A satellite receiver and compass ride in a round housing on top of a drone's mast. Design the upper half; 3,000 a year.

The datum is the housing's centre, at the seam between its halves.

- The lower half is 54 mm across at the seam. It has 2.4 mm through holes at 21 mm to either side of the centre.
- The circuit board has matching holes. Its upper face is 0.4 mm below the seam, and it must be held down.
- On the board sits a 25 mm square antenna, up to 3.6 mm above the seam. It must see the sky through the housing.
- A 3.5 mm round cable leaves at the seam, square to the line of the holes. A tug on it must not reach the plug. The lower half grips it in half of a 3.1 mm bore, in a nose 7.5 mm across, as far as 29.5 mm from the centre.
- No magnetic material near the compass.
- Full sun, dry weather; opened rarely, with a small hex key.

The antenna rules out metal, and full sun rules out plastics that go brittle, so the lid is moulded in ASA. It parts at the seam, and one core forms everything inside.

The shell is a dome, 9.5 mm high with 2 mm walls, flat on top over 28 mm. That leaves 3.9 mm of air over the middle of the antenna. Four finger scallops are sunk into the flanks, and even there the shell clears the antenna's corners by more than 1.5 mm.

Two bosses stand over the holes, 21 mm from the centre. They reach 0.4 mm past the seam, so they press on the board as the lid closes. Their 1.7 mm holes take 2.2 mm tapping screws, which is enough for a lid that is rarely opened. The screws must be austenitic stainless steel, A4: common ones are hardened carbon steel, which is magnetic and would disturb the compass.

A nose runs out to 29.5 mm with half of a 3.1 mm bore. On a 3.5 mm cable that is a 0.4 mm squeeze, which holds it against a tug.

The part in CadQuery (millimetres):

```python
"""GPS lid."""

import cadquery as cq

ARM_ANGLES = (225, 315, 45, 135)
PUCK_D = 54
PUCK_FLAT = 28
PUCK_DOME = 9.5
PUCK_WALL = 2
PUCK_SCREWS = 42
PUCK_BOARD = (-1.6, 1.2)
SCALLOP_R, SCALLOP_AT, SCALLOP_Z = 16, 30, 18.8
NOSE_D, NOSE_END, GPS_CABLE, CABLE_GRIP = 7.5, 29.5, 3.5, 0.4
SIDES = (-1, 1)


def dome(height, flat, inset):
    """One side of the puck, from its seam at z = 0; inset by a wall for the room inside."""
    r, top = PUCK_D / 2 - inset, height - inset
    return (
        cq.Workplane("XZ")
        .moveTo(flat / 2, top)
        .lineTo(0, top)
        .lineTo(0, 0)
        .lineTo(r, 0)
        .bezier([(r - 0.2, 0.55 * top), (r - 6, top), (flat / 2, top)], includeCurrent=True)
        .close()
        .revolve(360, (0, 0, 0), (0, 1, 0))
    )


def lid_form(inset):
    """The dome less the lid's four finger scallops; inset by a wall for the room inside."""
    form = dome(PUCK_DOME, PUCK_FLAT, inset)
    scallop = (
        cq.Workplane("XZ")
        .moveTo(SCALLOP_AT, SCALLOP_Z)
        .circle(SCALLOP_R + inset)
        .extrude(PUCK_D / 2, both=True)
    )
    for angle in ARM_ANGLES:
        form = form.cut(scallop.rotate((0, 0, 0), (0, 0, 1), angle))
    return form


def puck_shell(form):
    nose = (
        cq.Workplane("XZ", origin=(0, PUCK_D / 2 - 5, 0))
        .moveTo(NOSE_D / 2, 0)
        .threePointArc((0, NOSE_D / 2), (-NOSE_D / 2, 0))
        .close()
        .extrude(-(NOSE_END - PUCK_D / 2 + 5))  # grips the cable
    )
    cable = cq.Workplane("XZ").circle((GPS_CABLE - CABLE_GRIP) / 2).extrude(-NOSE_END)
    return form(0).union(nose).cut(form(PUCK_WALL)).cut(cable)


bosses_at = [(s * PUCK_SCREWS / 2, 0, sum(PUCK_BOARD)) for s in SIDES]
boss_room = dome(PUCK_DOME, PUCK_FLAT, PUCK_WALL / 2).translate((0, 0, sum(PUCK_BOARD)))

lid = puck_shell(lid_form)
for at in bosses_at:
    boss = cq.Workplane(obj=cq.Solid.makeCone(2.2, 2.45, PUCK_DOME, cq.Vector(*at)))
    lid = lid.union(boss.intersect(boss_room))
for at in bosses_at:
    lid = lid.cut(cq.Workplane("XY", origin=at).circle(0.85).extrude(6))

result = lid
```
